Each leg of a robot pedestal needs a rib that ties it to the floor plate, on the side where the plate runs out to its anchor bolts. The leg is a 152.4 mm square steel tube with a 6.35 mm wall, 556 mm tall, welded all round to the plate; the plate extends 219 mm beyond the leg's face. The anchor line lies 149 mm from that face. At the robot's worst acceleration the anchors hold the plate down with 17 kN per rib. The pedestal is welded and painted as one, stands where people pass, and takes 1200 ribs a year.

The rib carries 17 kN at 149 mm from the leg, a moment of 2.5 kN m, into the tube. It is a laser-cut triangle of 12.7 mm S235, the same steel as its neighbours, so it welds to both.

It is 190 mm wide, which takes it past the anchor line, and 520 mm high, which spreads the load along most of the leg. At the leg, where the cut-off corner leaves 505 mm of height, the bending stress is only about 5 MPa, so the rib itself has strength to spare. Without it the 19.05 mm floor plate would carry the moment: across the leg's width that makes about 275 MPa, above the 225 MPa at which S235 of that thickness yields, so the rib adds strength as well as stiffness. The inner corner is cut off by 15 mm to pass over the weld between leg and plate. Both tips end in 20 mm flats instead of points, which would burn away in welding. The sloping edge stays free and is chamfered by 0.5 mm. The two flats stay free as well, apart from the weld at their roots, and with the slope alone chamfered their edges would be sharp, the upper ones 520 mm above the plate where people pass. So these edges, and the corners where the flats meet the slope, are also broken by 0.5 mm, before the rib is welded on.

The part in CadQuery (millimetres):

```python
"""Gusset, drawn lying flat: x runs out from the leg's face, y up from the floor plate."""

import cadquery as cq

EDGE_BREAK = 0.5
GUSSET_W, GUSSET_H, GUSSET_T = 190, 520, 12.7
GUSSET_SLOPE = [(GUSSET_W, 20), (20, GUSSET_H)]  # its long free edge; the 20 mm flats at its ends are free too


def gusset_blank():
    return cq.Workplane("XY").polyline([(15, 0), (GUSSET_W, 0), *GUSSET_SLOPE, (0, GUSSET_H), (0, 15)]).close()


gusset = gusset_blank().extrude(GUSSET_T)
slope = gusset.faces().filter(lambda face: min(face.normalAt().x, face.normalAt().y) > 0.1)
gusset = slope.edges("|Z").chamfer(EDGE_BREAK)  # the corners where the flats meet the slope
free = gusset.faces().filter(lambda face: face.normalAt().x + face.normalAt().y > 0.1)  # the slope, the flats and the corners between them
gusset = free.edges("#Z").chamfer(EDGE_BREAK)

result = gusset
```
